The last gear of a welding robot's forearm roll turns the forearm and lets four 5 mm leads pass along its axis. A pinion of 17 teeth, module 1, runs at 71.5 mm centre distance, and this stage needs a ratio close to 7.4. Take the rear face of the supporting bearing as datum, forward positive. The crossed-roller bearing, 50x80x13, lies from 0 to 13 mm; the pinion's teeth from -22.5 to -7.5; a 60 mm seal from -30.5 to -23.5. The housing's rear opening, 66 mm wide, is at -52.5. In front, a spindle's 50 mm recess ends at 16 mm, and eight M5 bolts on a 40 mm circle come through from the rear opening, with a 4 mm dowel on the same circle. Peak torque is 70 N m, tilt in running at most 433 N m. A 6 mm gauge pin, 50 mm off the axis at 110° from the dowel, anticlockwise as seen from the front, marks zero. 1,500 yearly.

Play at this gear goes straight into the torch's position, so teeth and bearing journal must share one axis. I make them in one piece of 16MnCr5 and grind both in one clamping after hardening, instead of mounting a ring gear on a hub.

With 126 teeth the ratio is 7.41. The face is 11 mm wide; the peak force of 70/0.063 = 1.1 kN gives about 1,110/(11 × 1 × 0.44) = 230 MPa at the tooth root.

The bore is 28 mm. Between it and the 50 mm journal, the 5.5 mm bolt holes leave 3.2 mm inside and 2.2 mm outside, so neither can move much. A 57 mm shoulder backs the bearing's inner ring. The journal runs 3 mm past the bearing to centre the spindle. Behind the teeth, a 60 mm neck carries the seal and brings the bolt heads within reach of the rear opening. The gauge pin's hole goes through the web.

CAD program (FreeCAD, mm):

```python
"""J4 output gear, for the forearm roll. z = 0 is its rear end and +z is forward; the bearing's rear face, the brief's datum, lies at z = 49.5."""

import math
import FreeCAD as App
import Part
from FreeCAD import Vector

CLEARANCE = {3: 3.4, 4: 4.5, 5: 5.5, 6: 6.6, 8: 9, 16: 17.5}
LEAD_IN = 0.5  # chamfer at every seat, spigot and shaft end
EASY = 0.006  # comes off a journal that is pushed in by hand (h5)
LONG_DOWEL = (4, 24)
MASTER_PIN = 6


def polar(radius, angle, z=0):
    return Vector(radius * math.cos(math.radians(angle)), radius * math.sin(math.radians(angle)), z)


def ring(diameter, angles, z=0):
    return [polar(diameter / 2, angle, z) for angle in angles]


def spaced(count, first=0):
    return [first + 360 * k / count for k in range(count)]


JOURNAL = 50 - EASY
SHIM = 0.3
J4_SHIM = (50, 57, SHIM)
J4_SEAL = (60, 72, 7)
BACKLASH = 0.04
MODULE, COUNT, START, WIDTH = 1, 126, 30, 11
TIP = MODULE * (COUNT + 2)
CABLE_BORE = 28
FOREARM_CIRCLE = 40
J4_MASTER = (-17, 47)
J4_GEAR_LENGTH = 65.5
FOREARM_BOLTS = ring(FOREARM_CIRCLE, spaced(8, 22.5))
FOREARM_DOWEL = ring(FOREARM_CIRCLE, [0], J4_GEAR_LENGTH)[0]


def spun(points):
    """The solid that (radius, z) points sweep about z."""
    # the profile stands on +y, so that the seam falls between two teeth
    corners = [Vector(0, r, z) for r, z in points]
    face = Part.Face(Part.makePolygon(corners + corners[:1]))
    return face.revolve(Vector(0, 0, 0), Vector(0, 0, 1), 360)


def reamed(mouth, size, depth):
    """A reamed hole with a lead-in, from its mouth downward."""
    r = size / 2
    hole = Part.makeCylinder(r, depth - LEAD_IN, mouth - Vector(0, 0, depth))
    return hole.fuse(Part.makeCone(r, r + LEAD_IN, LEAD_IN, mouth - Vector(0, 0, LEAD_IN)))


def gear_outline():
    """Involute teeth of 20 degrees, drawn on a little past the tip circle; the first lies on +x."""
    pitch = MODULE * COUNT / 2
    base, root, tip = pitch * math.cos(math.radians(20)), pitch - 1.25 * MODULE, pitch + 1.1 * MODULE
    thinning = MODULE * BACKLASH / 2

    def involute(radius):
        angle = math.acos(min(base / radius, 1))
        return math.tan(angle) - angle

    def half(radius):
        return math.degrees((math.pi * MODULE / 2 - thinning) / (2 * pitch) + involute(pitch) - involute(radius))

    radii = [root + (tip - root) * k / 2 for k in range(3)]
    edges = []
    for angle in spaced(COUNT):
        rising = [polar(r, angle - half(r), START) for r in radii]
        falling = [polar(r, angle + half(r), START) for r in reversed(radii)]
        following = polar(root, angle + 360 / COUNT - half(root), START)
        edges += [
            Part.Arc(*rising).toShape(),
            Part.LineSegment(rising[-1], falling[0]).toShape(),
            Part.Arc(*falling).toShape(),
            Part.LineSegment(falling[-1], following).toShape(),
        ]
    return Part.Face(Part.Wire(edges))


def hob():
    blank = Part.makeCylinder(TIP / 2 + 1, WIDTH, Vector(0, 0, START))
    return blank.cut(gear_outline().extrude(Vector(0, 0, WIDTH)))


# turned blank: seal seat, shoulder, toothed rim, shim seat, bearing journal
seal, shoulder, rim, shim, journal, cable = (d / 2 for d in (J4_SEAL[0], 65, TIP, J4_SHIM[1], JOURNAL, CABLE_BORE))
part = spun([
    (seal - LEAD_IN, 0), (seal, LEAD_IN), (seal, 27),
    (shoulder - LEAD_IN, 27), (shoulder, 27 + LEAD_IN), (shoulder, START),
    (rim - LEAD_IN, START), (rim, START + LEAD_IN),
    (rim, START + WIDTH - LEAD_IN), (rim - LEAD_IN, START + WIDTH),
    (shim, START + WIDTH), (shim, 49.5 - LEAD_IN), (shim - LEAD_IN, 49.5),
    (journal, 49.5), (journal, J4_GEAR_LENGTH - LEAD_IN), (journal - LEAD_IN, J4_GEAR_LENGTH),
    (cable + LEAD_IN, J4_GEAR_LENGTH), (cable, J4_GEAR_LENGTH - LEAD_IN),
    (cable, LEAD_IN), (cable + LEAD_IN, 0),
])

# forearm bolts
for p in FOREARM_BOLTS:
    part = part.cut(Part.makeCylinder(CLEARANCE[5] / 2, J4_GEAR_LENGTH, p))

# dowel
part = part.cut(reamed(FOREARM_DOWEL, LONG_DOWEL[0], 8))

# mastering hole
part = part.cut(reamed(Vector(*J4_MASTER, START + WIDTH), MASTER_PIN, WIDTH))

part = part.cut(hob())

result = part
Part.show(result)
```
